- What it does: closes the end of a toy robot's shoulder hub and presses a friction ring against the arm, so that the arm holds its pose and slips when forced.
- Datum: the flat end of the hub's spigot, 11 mm across, and its axis.
- Hub: a hole on the axis for a 2.2 mm tapping screw with a 4.2 mm head. Two raised dogs stand on the end, each from 2.5 to 4.6 mm off the axis, 3.0 mm wide and 1.4 mm high, with its upright corners rounded to 0.4 mm.
- O-ring: 11 mm inside, 2.0 mm cord, round the spigot. It must end up 1.6 mm thick.
- Two 0.7 mm lamp leads leave the hub 3.3 mm off the axis, square to the line of the dogs.
- Torque: about 0.3 N·m when the arm slips, either way, and it must not loosen the screw.
- Room inside the arm: 22 mm across, 4 mm high without the screw's head.
- Number: 200,000 a year.

If the screw's tightness set the ring's squeeze, every arm would feel different. So the cap has a flat underside that bottoms on the spigot, and the spigot's length fixes the 1.6 mm.

The disc is 15.6 mm across. The ring is 15 mm outside before it is squeezed, so it stays covered as it spreads.

An arm that is turned back and forth would work the screw loose. Two pockets, 1.6 mm deep, fit over the hub's dogs with 0.1 mm all round and take the torque instead. At 0.3 N·m each dog carries 0.3/(2 × 0.00355) = 42 N, or 23 MPa on the 1.3 × 1.4 mm of flank that is flat between its rounded corners. ABS yields at about 40 MPa, so the pockets hold.

With a thickness of 2.6 mm, 1.0 mm remains over the pockets. The leads get a 2.0 mm hole with eased edges, so turning does not chafe them. All features run along the axis, so the cap is moulded in a plain two-part tool.

The part in CadQuery (millimetres):

```python
"""Hub cap."""

import cadquery as cq

PLAY = 0.2  # over the ends of the hub's dogs; half of it all round them
CLEAR = 2.4
RING_CORD = 2
HUB_SPIGOT = 11
HUB_WIRE = 3.3
HUB_HOLE = 2
CAP_T, DOG, DOG_H = 2.6, (2.5, 4.6, -1.5, 1.5), 1.4  # two dogs keep the cap from turning on its screw

x0, x1, y0, y1 = DOG

cap = (
    cq.Workplane("XY")
    .circle(HUB_SPIGOT / 2 + RING_CORD + 0.3)
    .circle(CLEAR / 2)
    .moveTo(0, -HUB_WIRE)
    .circle(HUB_HOLE / 2)
    .extrude(CAP_T)
    .edges("%CIRCLE")
    .edges(cq.selectors.RadiusNthSelector(0))
    .chamfer(0.2)
)

pockets = (
    cq.Workplane("XY")
    .pushPoints([(side * (x0 + x1) / 2, (y0 + y1) / 2) for side in (-1, 1)])
    .rect(x1 - x0 + PLAY, y1 - y0 + PLAY)
    .extrude(DOG_H + PLAY)
    .edges("|Z")
    .fillet(0.4 + PLAY / 2)
)

result = cap.cut(pockets)
```
